A circuit board works inside the closed foot of an X-ray stand, and service staff must be able to draw it out through a window 108 mm high and 78 mm wide in a 20 mm steel wall. This lid closes the window from outside and carries the board on its inner face: 100 × 70 mm, on four standoffs with M3 × 6 studs at 90 × 60 mm, all centred on the window. Around the window the wall is free to 75 mm above and below its centre and 50 mm to each side, and 150 lids a year are wanted for a room where surfaces are wiped down.

If the lid carries the board, both come out in one movement. The board passes the window with 4 mm to spare all round.

I laser-cut the lid from 6 mm 6061 plate and powder coat it. The thickness comes from the standoffs: their 6 mm studs get thread over the full depth, two diameters, without inserts or welded studs.

At 140 × 92 mm it laps the window by 16 mm above and below and by 7 mm at the sides. The fixing screws need the wider laps, so four clearance holes for M4 lie there, 126 × 62 mm apart and clear of the opening. The corners have a radius of 6 mm. The plate stays flat, and all its holes run square through it, so one drilling jig finishes it. There are eight: four M3 threads right through at 90 × 60 mm for the standoffs, and the four 4.5 mm holes at 126 × 62 mm for the fixing screws, both centred on the plate. A blank plate could neither carry the board nor be screwed to the wall.

The model, in build123d:

```python
"""Board hatch. The origin is the window's centre on the wall's outer face; x points up, and z into the foot."""

from collections import defaultdict
from build123d import *

HATCH = (92, 140, 6)
BOARD_HOLES, SCREW_HOLES = (90, 60), (126, 62)  # M3 threads for the board's standoffs, and clearance holes for the M4 fixing screws


def facing(at, z, x=None):
    return Location(Plane(Vector(at), x_dir=x, z_dir=z))


HOLES = defaultdict(list)
CUT = Mode.SUBTRACT


def about(size):
    return -size / 2, size / 2


def outline(*points, windows=(), holes=()):
    """A closed outline; a point's third value rounds it. windows: (x0, x1, y0, y1, r), holes: (x, y, d)."""
    area = sum(a[0] * b[1] - b[0] * a[1] for a, b in zip(points, points[1:] + points[:1]))
    with BuildSketch() as sketch:
        Polygon(*[p[:2] for p in (points if area > 0 else points[::-1])], align=None)
        for p in points:
            if len(p) > 2 and p[2]:
                fillet(sketch.vertices().sort_by_distance((*p[:2], 0))[0], p[2])
        for x0, x1, y0, y1, r in windows:
            with Locations(((x0 + x1) / 2, (y0 + y1) / 2)):
                RectangleRounded(abs(x1 - x0), abs(y1 - y0), r, mode=CUT)
        for x, y, d in holes:
            with Locations((x, y)):
                Circle(d / 2, mode=CUT)
    return sketch.sketch


def oblong(x, y, r=0, **openings):
    return outline((x[0], y[0], r), (x[1], y[0], r), (x[1], y[1], r), (x[0], y[1], r), **openings)


def drill(name, mode=CUT):
    """Cuts the holes that HOLES lists for this piece; the lid's own run right through and are cut with its outline, so none is listed. Threads are plain, at their major diameter."""
    cutters = []
    for h in HOLES[name]:
        tip, mouth = 0.3 * h.d, h.tap / 2 or h.d / 2
        if h.depth < 0:  # a counterbore
            profile = [(0, -1), (mouth, -1), (mouth, -h.depth), (0, -h.depth)]
        else:
            thread = [(mouth, h.tap_depth), (h.d / 2, h.tap_depth)] if h.tap else []
            lip = [(h.cone / 2, -1), (h.cone / 2, 0), (mouth, h.cone / 2 - mouth)] if h.cone else [(mouth, -1)]
            profile = [(0, -1), *lip, *thread, (h.d / 2, h.depth - tip), (0, h.depth)]
        cutters.append(facing(h.at, h.way) * Solid.revolve(Face(Wire.make_polygon([(r, 0, z) for r, z in profile])), 360, Axis.Z))
    for batch in ([c for c, h in zip(cutters, HOLES[name]) if (h.depth < 0) == sunk] for sunk in (False, True)):
        if batch:
            add(batch, mode=mode)


name = "Board hatch"
holes = [(x, y, d) for d, (high, wide) in ((3, BOARD_HOLES), (4.5, SCREW_HOLES)) for x in about(high) for y in about(wide)]
sketch = oblong(about(HATCH[1]), about(HATCH[0]), 6, holes=holes)
t = HATCH[2]
plane = Plane.XY.offset(-HATCH[2])
centred = False
seats = ()

with BuildPart() as part:
    extrude(plane.offset(-t / 2 * centred) * sketch, t, dir=plane.z_dir)
    for seat in seats:
        add(seat, mode=CUT)
    drill(name)

result = part.part
```
